Please design the blade for a pair of folding scissors. Two of the same part, one turned over, make a pair; we need 200,000 a year.

Datum: pivot at the origin, point towards +y, blades meeting on z = 0. The pivot rivet's shank is 1.95 mm; its heads can draw the pair together, and there's no other spring. A hinge rivet, also 1.95 mm, sits at (5.2, -18.8). The handle there has a 1.7 mm slot centred on z = 0. Its back sweeps round the hinge, 4.1 mm clear inside. Unfolded, the back's end lands 1.4 mm ahead of the hinge, from x = 0.3 to 1.1, tilted 1.5 degrees, and pushes forward with up to 420 N.

The squeeze is 50 N, 56.5 mm behind the pivot. The blades must stop each other when shut, and cut thread and cloth to the tip over at least 25 mm. Keep the point within 33 mm of the pivot. Expect sweat and damp.

The edge needs hardness and the pocket needs stainless, so I use 420 strip, 1.5 mm thick, blanked soft and hardened to about 53 HRC. That thickness slides into the 1.7 mm slot with 0.1 mm each side.

Two like blades can share the slot's plane only if each tang is centred on it. A pressed step of 0.65 mm does that, and the tangs then butt along x = 0 as the closing stop. A square shoulder, tilted 1.5 degrees, takes the handle's back. The tang ends in an eye of 3.2 mm radius, inside the 4.1 mm sweep.

The inner face is ground by 0.1 mm and bowed 0.08 mm from behind the pivot to the point, so the rivet can spring the edges together. The edge is a 60 degree wedge, 28.5 mm long, and the point ends at 32 mm. The tang's neck is at least 4.3 mm wide; even at 1.2 mm thick, 2,200 N mm gives about 600 MPa, which hardened 420 carries.

The part in OpenSCAD (millimetres):

```openscad
// Blade.

$fn = 96;

BLADE_T = 1.5; // strip
FACE_STOCK = 0.1; // ground off the inner face
PAD_T = BLADE_T - FACE_STOCK;
PAD_X = 4.3; // half width of the pivot pad
PAD_Y = 3.6; // front end of the pivot pad
HOLE_D = 2.0; // all rivet holes
HINGE_X = 5.2;
HINGE_Y = -18.8;
EYE_R = 3.2; // end of the tang
STOP_Y = 1.5; // from the hinge to where the handle's back lands on the tang's shoulder
SPLAY = 1.5; // of each handle: shut, the backs stand 2.6 apart at the rings, for play and wear at the stops
SHOULDER = [
    for (c = [[0, 0.2], [2.3, 0.8]])
        [c[0], HINGE_Y + STOP_Y + (c[0] - HINGE_X) * tan(SPLAY), c[1]]
];
HEEL_Y = -13.4; // the heel of one blade closes along the step of the other
HEEL_ANGLE = 34;
STEP_GAP = 0.2; // a coined step centres the tang on the shear plane
STEP_ANGLE = 40;
STEP_R = 0.5;
STEP_FROM = STEP_GAP - HEEL_Y * cos(HEEL_ANGLE); // from the pivot, square to the step
STEP_TO = STEP_FROM + (BLADE_T / 2 - FACE_STOCK) / tan(STEP_ANGLE);
POINT = [0.2, 32.4, 0.1];
RIDE_Y = -10; // the set, unloaded: one arc from ride to point; the edges bear with 10 N, falling to 1 near the point
BOW = 0.08;

// Corners are [x, y, radius]
EDGE = [[3.3, PAD_Y, 0], [2.3, 16, 400], POINT];
BACK = [POINT, [-3.8, 18.5, 45], [-PAD_X, 0, 200]];
TANG = [
    [-PAD_X, HEEL_Y + PAD_X * tan(HEEL_ANGLE), 0.8], [0, HEEL_Y, 0.8], // heel
    each SHOULDER, // the closing stop runs from the heel to the shoulder
    [HINGE_X - EYE_R, HINGE_Y - EYE_R, 3], [HINGE_X + EYE_R, HINGE_Y - EYE_R, 3], [HINGE_X + EYE_R, -17.6, 2], // eye
    [7.5, -16.7, 0.8], [7.3, -15.6, 0.5], // horn
    [PAD_X, -13.6, 4], [PAD_X, 2.8, 1.5] // neck and side of the pad
];
BLADE_OUTLINE = concat(EDGE, [BACK[1], BACK[2]], TANG);
BLADE_HOLES = [[0, 0], [HINGE_X, HINGE_Y]];
BEVELS = [ // line, height on the line, angle
    [EDGE, 0.45, 9], // outer face
    [EDGE, 0, 60], // cutting edge
    [concat(BACK, [[-PAD_X, HEEL_Y, 0]]), 0.5, 60], // back
    [[[PAD_X, -12.3, 0], [PAD_X, PAD_Y, 0]], 0.8, 28], // side of the pad
    [[[-PAD_X, -15.5, 0], [PAD_X, -15.5, 0]], 0.9, 6] // the pad falls toward its heel
];

eps = 0.01;
arc_steps = $fn / 4; // facets in each arc

function heading(from, to) = atan2(to.y - from.y, to.x - from.x);
function left(angle) = [-sin(angle), cos(angle)];

// A line through corners [x, y, radius], as points [x, y, heading].
function path(corners, close = false) =
    let (n = len(corners))
    [
        for (i = [0 : n - 1])
            let (
                point = [corners[i].x, corners[i].y],
                radius = corners[i].z,
                rounded = radius > 0 && (close || (i > 0 && i < n - 1)),
                back = heading(corners[(i + n - 1) % n], corners[i]),
                ahead = heading(corners[i], corners[(i + 1) % n]),
                turn = (ahead - back + 540) % 360 - 180,
                r = sign(turn) * radius,
                start = point - radius * tan(abs(turn) / 2) * [cos(back), sin(back)],
                centre = start + r * left(back)
            )
            each (rounded
                ? [
                    for (k = [0 : arc_steps])
                        let (a = back + turn * k / arc_steps, p = centre - r * left(a))
                        [p.x, p.y, a]
                ]
                : [[point.x, point.y, i == 0 ? ahead : back]])
    ];

module rounded_polygon(corners) {
    polygon([for (p = path(corners, close = true)) [p.x, p.y]]);
}

// The sliver by which a face at height z is arched.
module bow(z) {
    half = (POINT.y - RIDE_Y) / 2;
    r = (half * half + BOW * BOW) / (2 * BOW);
    arc = [
        for (i = [0 : arc_steps])
            let (y = half * (2 * i / arc_steps - 1))
            [RIDE_Y + half + y, z + BOW - r + sqrt(r * r - y * y)]
    ];
    rotate([90, 0, 90])
        linear_extrude(height = 2 * (PAD_X + 0.4), center = true)
            polygon(concat(arc, [[POINT.y, z - eps], [RIDE_Y, z - eps]]));
}

// The strip as the die leaves it: bowed, and stepped down to the tang.
module formed_strip() {
    half = BLADE_T / 2;
    lag = BLADE_T * tan(STEP_ANGLE / 2);
    section = [
        [-50, -FACE_STOCK, 0], [STEP_FROM, -FACE_STOCK, STEP_R], [STEP_TO, -half, STEP_R + BLADE_T], [50, -half, 0],
        [50, half, 0], [STEP_TO + lag, half, STEP_R], [STEP_FROM + lag, PAD_T, STEP_R + BLADE_T], [-50, PAD_T, 0]
    ];
    difference() {
        union() {
            rotate([90, 0, HEEL_ANGLE - 90])
                linear_extrude(height = 100, center = true)
                    rounded_polygon(section);
            bow(PAD_T);
        }
        bow(-FACE_STOCK);
    }
}

// What a wheel takes off along a line: the metal on its left rises from z at the angle.
// Each stretch of the line is a convex prism of its own.
module wheel_cut(corners, z, angle) {
    line = path(corners);
    slope = tan(angle);
    past = 0.2;
    section = [[-past, z - past * slope], [(BLADE_T - z) / slope, BLADE_T], [-past, BLADE_T]];
    sides = [
        for (a = [0 : 2])
            let (b = (a + 1) % 3)
            each [[b, a, a + 3], [b, a + 3, b + 3]]
    ];
    for (i = [0 : len(line) - 2])
        polyhedron(
            points = [
                for (p = [line[i], line[i + 1]], s = section)
                    let (side = s.x * left(p.z))
                    [p.x + side.x, p.y + side.y, s.y]
            ],
            faces = concat([[0, 1, 2], [5, 4, 3]], sides)
        );
}

module blade() {
    difference() {
        intersection() {
            linear_extrude(height = 2 * BLADE_T, center = true)
                difference() {
                    rounded_polygon(BLADE_OUTLINE);
                    for (p = BLADE_HOLES)
                        translate(p) circle(d = HOLE_D);
                }
            formed_strip();
        }
        // The inner face is ground up to the step, along the bow
        rotate(HEEL_ANGLE)
            translate([-40, -STEP_FROM, -BLADE_T])
                cube([80, 50, BLADE_T]);
        bow(0);
        for (bevel = BEVELS)
            wheel_cut(bevel[0], bevel[1], bevel[2]);
    }
}

blade();
```
